A transformer coil is pressed between two of these, one at each end. The ring spreads the force over both windings and lets cooling oil through.

Millimetres from the coil's axis; angles from the side with the lead bars.

- Windings: radii 132 to 165 and 179 to 220, the outside drawn out 24 toward the bars.
- Former, 264 outside diameter, passes through.
- Oil ducts, 6 wide, start at radii 142, 165, 173 and 196.5. The first stays round, and is shut up to 45° to either side of the bars; the others are drawn out with the winding. Spacer sticks stand in them every 30°.
- Force: 45 kN, through five blocks 56 square. Two are 153 toward the bars and two 153 away, all 88 off centre; one is 162 away, on centre.
- Yoke: 30 beyond the coil, less packings driven in later.
- Two bars, 80 wide, rise from radius 132 outward and step out to 231 above. They are there before the ring.
- A 13 mm lead rises at radius 186, at 135° to either side.
- Oil, 100 °C.
- 1200 a year.

Five blocks push on small areas, while the coil needs support nearly all round. A 20 mm board of laminated pressboard spreads the 45 kN, insulates, and leaves 10 mm of the 30 for packings. The outline has many openings, so it is routed.

The outside follows the outer winding, bulge included, and the 265 mm bore clears the former by 0.5 mm all round.

Ten slots, 32 mm wide, lie between the sticks, on lines from the coil's axis. On the side away from the bars they run from radius 139 to 207.5, so each of these six opens all four ducts. Between them stand ribs at least 40 mm wide, and the three blocks on that side press over ribs. The slots at 135° also pass the high-voltage lead, to whichever side it comes.

The four slots toward the bars also start at radius 139, but run to 214 at 75° and to 224 at 45°, for the three outer ducts are drawn out there. Moved 24 mm that way with the bulge, they would miss the innermost duct, which stays round. But for a sliver 2 mm wide, the ring would cover this duct from 45° to 90° on each side, a third of its length, at both ends of the coil. The slots at 45° open it with half their width, as it is shut on the other half. The packings at the yoke lap over one edge of the slots at 75°, outside the innermost duct, and leave at least 21 mm of their width open.

Toward the bars the ring is open, 90 mm wide, with 5 mm beside each edge of the bars. A closed window would have to reach 231 mm out to pass their step, and would leave only 13 mm of board.

The model, in build123d:

```python
"""End ring. Presses both windings; slots let the oil through, and it is open at the lead bars.
Z is the coil's axis. The bars are toward +Y, and angles here count from +X."""

import math
from build123d import *

BULGE = 24
LV_R0 = 132
LV_DUCT_R = 142
DUCT = 6
HV_DUCT_R = 196.5
HV_R1 = 220
STICK_STEP = 30
HV_DUCT_SHUT = 15
END_RING_T = 20
OIL_SLOT_R0, OIL_SLOT_R1, OIL_SLOT_W, OIL_SLOT_CORNER = LV_DUCT_R - 3, HV_DUCT_R + DUCT + 5, 32, 8
BAR_W = 80
CUT = Mode.SUBTRACT


def coil_outline(radius):
    with BuildSketch() as outline:
        with Locations((0, BULGE / 2)):
            SlotCenterToCenter(BULGE, 2 * radius, rotation=90)
    return outline.sketch


def round_coil(radius, degrees, bulge=BULGE):
    """The place on a coil's outline at an angle, with X pointing outward."""
    side = round(math.sin(math.radians(degrees)), 6)
    return Pos(0, bulge if side > 0 else 0 if side < 0 else bulge / 2) * Rot(0, 0, degrees) * Pos(radius, 0)


def stick_angles(shut):
    return range(90 + shut + STICK_STEP // 2, 450 - shut, STICK_STEP)


OIL_SLOT_ANGLES = [a + STICK_STEP / 2 for a in stick_angles(HV_DUCT_SHUT)[:-1]]

with BuildPart() as part:
    with BuildSketch():
        add(coil_outline(HV_R1))
        Circle(LV_R0 + 0.5, mode=CUT)
        Rectangle(BAR_W + 10, 2 * HV_R1, align=(Align.CENTER, Align.MIN), mode=CUT)
        for angle in OIL_SLOT_ANGLES:  # all start at the inner duct, which stays round; toward the bars they reach out with the bulge
            reach = OIL_SLOT_R1 + BULGE * max(math.sin(math.radians(angle)), 0)
            with Locations(round_coil((OIL_SLOT_R0 + reach) / 2, angle, 0)):
                RectangleRounded(reach - OIL_SLOT_R0, OIL_SLOT_W, OIL_SLOT_CORNER, mode=CUT)
    extrude(amount=END_RING_T)

result = part.part
```
